- Closes both fingers of a robot gripper at once, and must keep them shut without power. Heights are from the gripper's base, the shaft upright.
- Two bronze sectors of a 44-tooth wheel, 9 teeth on each, pitch radius 22.04 mm, 7 mm thick, one on each side. Their axes lie at 55 mm height, 30.54 mm from the shaft's. Teeth are module 1, cut for a right-hand single thread.
- Drive gear: 7 mm bore, 5 mm wide, at 31 to 36 mm.
- Ball bearing 8 × 16 × 5 at 37.2 to 42.2; thrust bearing 8 × 16 × 5 at 66 to 71; plain bush, 5 mm bore, at 71.5 to 76.5.
- Peak: 13 N m at each sector, which pushes the shaft upward; 1.6 N m of drive torque.
- Greased, frequent short strokes.
- 3,000 a year.

Locking comes first. The spacing leaves a 17 mm pitch diameter, and one thread of module 1 on it climbs at only 3.4°. The sectors can't drive it back while friction stays above 0.055. That has to be proved under vibration.

Each sector pushes with 13 / 0.022 = 590 N, so the thrust is 1,180 N. Side forces cancel, because the sectors face each other. A 13 mm shoulder at 66 mm passes the thrust to its bearing, and a 10 mm shoulder rests on the ball bearing for the return. The thrust bearing's balls run on a 12 mm circle: an 11 mm shoulder would end 0.5 mm inside it, and the washer wouldn't be backed under its load. The sectors clear the 13 mm by over 1 mm, and the fillet at its foot is 0.6 mm, to stay below the thread's root.

The worm is 12 mm long and 19 mm across, in one piece with the shaft. From it the steps fall both ways, so every part goes on from its own end: 8 and 7 mm below, 8 and 5 mm above. At the 7 mm gear seat, 1.6 N m gives 24 MPa.

It is turned from 16MnCr5 with its thread cut, then hardened. The seats are ground and the flanks only polished.

The model, in FreeCAD:

```python
"""Worm shaft. The worm is right-handed, hardened and polished; its flanks aren't ground"""

import math
import FreeCAD as App
import Part
from FreeCAD import Vector

PRESS = 0.02
BOARD_T = 1.6
WORM_MODULE = 1
WORM_D = 17
WORM_L = 12
SECTOR_TEETH = 44
BACKLASH = 0.06
LEAD_ANGLE = math.degrees(math.asin(WORM_MODULE / WORM_D))
WORM_LEAD = math.pi * WORM_MODULE / math.cos(math.radians(LEAD_ANGLE))
SECTOR_R = SECTOR_TEETH * WORM_LEAD / (2 * math.pi)
CRANK_PIVOT = (SECTOR_R + WORM_D / 2, 55)
PIVOT_D = 5
CASE_BUSH_L = 5
SPUR_PLAY = 0.3
LAY_GEAR_W = 2
SHAFT_GEAR_W = 5
GRIP_BOARD_Z = 0.3
GRIP_POST_L = 24
DECK_T = 2.5
JOURNAL_D = 8
JOURNAL_FIT = 0.007
GEAR_SEAT_D = 7
WORM_BEARING_W = 5
THRUST_Z = 66
THRUST_SHOULDER_D = 13  # backs the washer past the 12 mm circle of its balls
BLOCK_RECESS = 1
DECK_Z = GRIP_BOARD_Z + BOARD_T + GRIP_POST_L
DECK_TOP = DECK_Z + DECK_T
LAY_GEAR_Z = DECK_TOP + SPUR_PLAY
PINION_Z = LAY_GEAR_Z + LAY_GEAR_W
SHAFT_GEAR_Z = PINION_Z + SPUR_PLAY
PINION_TOP = SHAFT_GEAR_Z + SHAFT_GEAR_W
BRIDGE_Z = PINION_TOP + 0.4
WORM_BEARING_Z = BRIDGE_Z + 0.8
CARRIER_TOP = WORM_BEARING_Z + WORM_BEARING_W
BLOCK_Z = THRUST_Z + WORM_BEARING_W - BLOCK_RECESS


def rise(angle, length):
    return length * math.tan(math.radians(angle))


def outline(*corners):
    """A polygon; a third number chamfers that corner, or rounds it if it is negative."""
    # sized corners are square, and the last corner is sharp
    points = [Vector(corner[0], 0, corner[1]) for corner in corners]
    edges = []
    end = points[-1]
    for i, corner in enumerate(corners):
        point = points[i]
        size = corner[2] if len(corner) == 3 else 0
        back = (points[i - 1] - point).normalize()
        ahead = (points[(i + 1) % len(points)] - point).normalize()
        start = point + back * abs(size)
        edges.append(Part.LineSegment(end, start).toShape())
        end = point + ahead * abs(size)
        if size > 0:
            edges.append(Part.LineSegment(start, end).toShape())
        elif size < 0:
            middle = point + (back + ahead) * (-size * (1 - math.sqrt(0.5)))
            edges.append(Part.Arc(start, middle, end).toShape())
    return Part.Wire(edges)


WORM_ROOT, WORM_TIP, WORM_ENDS = WORM_D / 2 - 1.25 * WORM_MODULE, WORM_D / 2 + WORM_MODULE, (CRANK_PIVOT[1] - WORM_L / 2, CRANK_PIVOT[1] + WORM_L / 2)
WORM_GAP = WORM_LEAD / 2 + 2 * BACKLASH - 2 * rise(20, 1.25 * WORM_MODULE)  # the groove's width at its root
BLOCK_BUSH_Z = BLOCK_Z + BLOCK_RECESS + 0.5


def worm_shaft_section():
    seat, journal, collar, end, (low, high) = (GEAR_SEAT_D + PRESS) / 2, (JOURNAL_D + JOURNAL_FIT) / 2, (JOURNAL_D - PRESS) / 2, (PIVOT_D - PRESS) / 2, WORM_ENDS
    step, top = THRUST_Z + WORM_BEARING_W - 0.5, BLOCK_BUSH_Z + CASE_BUSH_L + 0.5
    return Part.Face(outline((0, SHAFT_GEAR_Z), (seat, SHAFT_GEAR_Z, 0.3), (seat, PINION_TOP), (journal, PINION_TOP, 0.2), (journal, CARRIER_TOP), (5, CARRIER_TOP), (5, low, -0.8), (WORM_TIP, low),
                             (WORM_TIP, high), (THRUST_SHOULDER_D / 2, high, -0.6), (THRUST_SHOULDER_D / 2, THRUST_Z),  # this fillet stays below the thread's root
                             (collar, THRUST_Z), (collar, step, 0.3), (end, step), (end, top, 0.3), (0, top)))


depth = 2.25 * WORM_MODULE + 0.3
flare = WORM_GAP / 2 + rise(20, depth)
groove = outline((WORM_ROOT, -WORM_GAP / 2), (WORM_ROOT + depth, -flare), (WORM_ROOT + depth, flare), (WORM_ROOT, WORM_GAP / 2))
helix = Part.Wire(Part.makeHelix(WORM_LEAD, WORM_LEAD, WORM_D / 2).Edges)
turn = helix.makePipeShell([groove], True, True)
if turn.Volume < 0:
    turn.reverse()
shaft = worm_shaft_section().revolve(Vector(0, 0, 0), Vector(0, 0, 1), 360)
for k in range(-3, 3):
    shaft = shaft.cut(turn.translated(Vector(0, 0, CRANK_PIVOT[1] + k * WORM_LEAD)))

result = shaft
Part.show(result)
```
